A speaker grille is held by hook-and-loop pads and has no edge to grip, so it needs something to pull it off by. The clothed grille is 10 mm thick. Its lower edge sits 1.5 mm above the cabinet's floor, and behind it there is a gap of 3.5 mm to the speaker board. The cabinet's front edge lies 8.5 mm ahead of the grille's face, and nothing should stick out beyond it. The back of the grille is wood under cloth and takes upholstery staples with a 12.8 mm crown. Allow for a pull of 40 N straight forward between finger and thumb, now and then. 3,000 a year, indoors.

A strip of 1.5 mm leather just fills the gap under the grille and can be pinched without scratching the floor. It is cut flat on a die and folded once into an L.

The lower leg is 18.5 mm long: 10 mm passes under the grille and 8.5 mm shows in front, ending level with the cabinet's front edge. The other leg stands 20 mm up the back, where 1.5 mm of leather fits easily into the 3.5 mm gap.

Because the tab goes round behind, a forward pull presses it against the grille's back. But it also tries to draw the back leg down and out under the grille, and only the staples and some friction at the fold stop that. Without the friction the staples carry the whole 40 N, across their legs and not pulling them out: with two staples, 10 N on each leg. The width of 19 mm takes a staple's crown with 3 mm to spare on each side, and 40 N over 19 × 1.5 mm is 1.4 MPa.

The fold is rounded to 3 mm outside and 1.5 mm inside, so the leather doesn't crack there.

The model, in CadQuery:

```python
"""Pull tab."""

import cadquery as cq

GRILLE_Y = 9
CLOTH = 0.5
FRAME_T = 9
TAB_W = 19
TAB_T = 1.5
TAB_UP = 20
TAB_L = GRILLE_Y + FRAME_T + CLOTH

tab = (
    cq.Workplane("YZ")
    .moveTo(-TAB_L, 0)
    .lineTo(-TAB_T, 0)
    .tangentArcPoint((0, TAB_T), relative=False)
    .lineTo(0, TAB_UP)
    .lineTo(TAB_T, TAB_UP)
    .lineTo(TAB_T, TAB_T)
    .tangentArcPoint((-TAB_T, -TAB_T), relative=False)
    .lineTo(-TAB_L, -TAB_T)
    .close()
    .extrude(TAB_W / 2, both=True)
)

result = tab
```
